- Turns an actuator's push into the lift of a mowing deck.
- Datum: the axis of a 20 mm steel cross shaft, with the deck fully up.
- Actuator pin: 32.5 mm ahead and 73.1 mm above. Force up to 1.2 kN, acting 20 mm off the crank's inner face.
- Deck link pin: 104.3 mm behind and 35 mm above. Force up to 0.8 kN, acting 16.5 mm off the same face.
- Both pins are steel studs with an 18 mm shoulder and a 10 mm spigot, 7 mm long.
- The crank swings through 49° and must not slip on the shaft.
- Outdoors, in grass and dust.
- 2,000 a year.

Both forces act beside the plate, so the arms are twisted as well as bent, and twist sets the thickness. With 8 mm plate, the actuator works 24 mm from the plate's middle: 1.2 kN × 24 mm = 29 N m. Near the eye, where the arm is about 25 mm wide, that is some 67 MPa of shear. A 5 mm plate would see about 148 MPa, beyond the shear yield of mild steel. Eight millimetres also bury the 7 mm spigots and leave 1 mm for a plug weld.

Bending is milder: 1.2 kN × 61 mm beside the boss gives 45 MPa.

One laser cut plate carries both arms, so the angle between them comes from the cut and not from a jig. The arms taper from a boss of 19 mm radius to eyes of 12 mm. The 20.2 mm hole slides over the shaft and is welded. The stud holes are 10.1 mm.

The model, in CadQuery:

```python
"""Front crank."""

import math
import cadquery as cq

LIFT_D = 20
LINK_T = 8
PIN_D = 10
EYE_R = 12
BOSS_R = 19
ARM_L = 110
ARM_RISE = 35
PUSH_L = 80
PUSH_LEAN = 24


def polar(length, degrees, start=(0, 0)):
    return start[0] + length * math.cos(math.radians(degrees)), start[1] + length * math.sin(math.radians(degrees))


ARM_UP = math.degrees(math.asin(ARM_RISE / ARM_L))


def arm(length, angle):
    """An arm that tapers from the boss to its eye, along tangents to both."""
    eye = polar(length, angle)
    tangent = math.degrees(math.acos((BOSS_R - EYE_R) / length))
    return (
        cq.Workplane("XZ")
        .moveTo(*polar(BOSS_R, angle + tangent))
        .threePointArc(polar(BOSS_R, angle + 180), polar(BOSS_R, angle - tangent))
        .lineTo(*polar(EYE_R, angle - tangent, eye))
        .threePointArc(polar(EYE_R, angle, eye), polar(EYE_R, angle + tangent, eye))
        .close()
        .extrude(LINK_T / 2, both=True)
    )


def crank(*arms):
    """A boss for the shaft, and arms (length, angle, hole) as they stand with the deck up."""
    length, angle, _ = arms[0]
    part = arm(length, angle)
    for length, angle, _ in arms[1:]:
        part = part.union(arm(length, angle))
    part = part.cut(cq.Workplane("XZ").circle((LIFT_D + 0.2) / 2).extrude(LINK_T, both=True))
    for length, angle, d in arms:
        part = part.cut(cq.Workplane("XZ").moveTo(*polar(length, angle)).circle(d / 2).extrude(LINK_T, both=True))
    return part


result = crank((ARM_L, ARM_UP, PIN_D + 0.1), (PUSH_L, 90 + PUSH_LEAN, PIN_D + 0.1))
```
